In the gearbox of a toy, a coil spring on a 4 mm hexagon shaft loads an overload clutch. This part supports the fixed end of the spring and guides the shaft in the gearbox wall.

Datum: the inner face of that wall, measured in mm into the gearbox.
- The wall is plastic, 1.5 thick, with an 8.15 bore.
- A retaining clip of 7 outside diameter sits in a groove of the shaft, with its bearing face at −1.85. It must take the whole spring force. The wall must take none.
- The spring is 9.6 outside and 7.2 inside, of 1.2 wire. Its other end stands at 15.8, and it must be 14.1 long when fitted.
- It pushes with 61 N, and with 66 N when the clutch slips.
- Part, spring and shaft turn together, slowly, in grease. The part slides onto the shaft by hand before the clip goes on.
- Required: 200,000 a year, two in each toy.

The force must run from spring to clip without touching the wall, and that sets the lengths. The spring stands on a flange at 1.7 mm. The flange's underside stays 0.2 mm clear of the wall, and an 8 mm journal passes through the bore and rests on the clip. Clip and journal share roughly 20 mm², so 66 N presses with about 3 MPa, low enough for a plastic under constant load.

Acetal creeps little and runs well in a greased plastic bore, so the same piece serves as the shaft's bearing. The journal has 0.15 mm of play in diameter.

The flange is 11 mm across, wider than the spring, and a 2 mm high spigot of about 7 mm centres the coils. The hexagon bore is 4.15 mm across flats, so the seat slides on by hand yet turns with the shaft. It is injection moulded, parted at the face that the spring stands on.

The model, in FreeCAD:

```python
"""Spring seat. Carries the clutch spring, and is the cross shaft's journal in the gearbox.

z runs along the shaft, into the gearbox. The wall's inner face, the brief's datum, lies at z = CASE_FLOOR = -18.6.
"""

import math
import FreeCAD as App
import Part
from FreeCAD import Vector

PLAY = 0.15
CASE_FLOOR = -18.6
SHAFT_AF = 4
GROOVE_W = 0.7
CLIP_T = 0.6
GROOVES = (-21.1, 4.8)
SHAFT_JOURNAL_D, SHAFT_FLOAT = 8, 0.2
SPRING_D = 9.6
SPRING_WIRE = 1.2
SPRING_FOOT = -16.9


def polar(r, angle):
    return r * math.cos(math.radians(angle)), r * math.sin(math.radians(angle))


def hexagon(across, z0, z1):
    corners = [Vector(*polar(across / math.sqrt(3), 60 * k), z0) for k in range(6)]
    outline = Part.makePolygon(corners + corners[:1])
    return Part.Face(outline).extrude(Vector(0, 0, z1 - z0))


def spring_spigot(z):
    r, length = (SPRING_D - 2 * SPRING_WIRE - 0.15) / 2, 2
    return Part.makeCone(r, r - length * math.tan(math.radians(3)), length, Vector(0, 0, z))


foot = GROOVES[0] + (GROOVE_W + CLIP_T) / 2
shoulder = CASE_FLOOR + SHAFT_FLOAT

journal = Part.makeCylinder(SHAFT_JOURNAL_D / 2, shoulder - foot, Vector(0, 0, foot))
flange = Part.makeCylinder(SPRING_D / 2 + 0.7, SPRING_FOOT - shoulder, Vector(0, 0, shoulder))
seat = journal.multiFuse([flange, spring_spigot(SPRING_FOOT)]).removeSplitter()
seat = seat.cut(hexagon(SHAFT_AF + PLAY, -30, 0))

result = seat
Part.show(result)
```
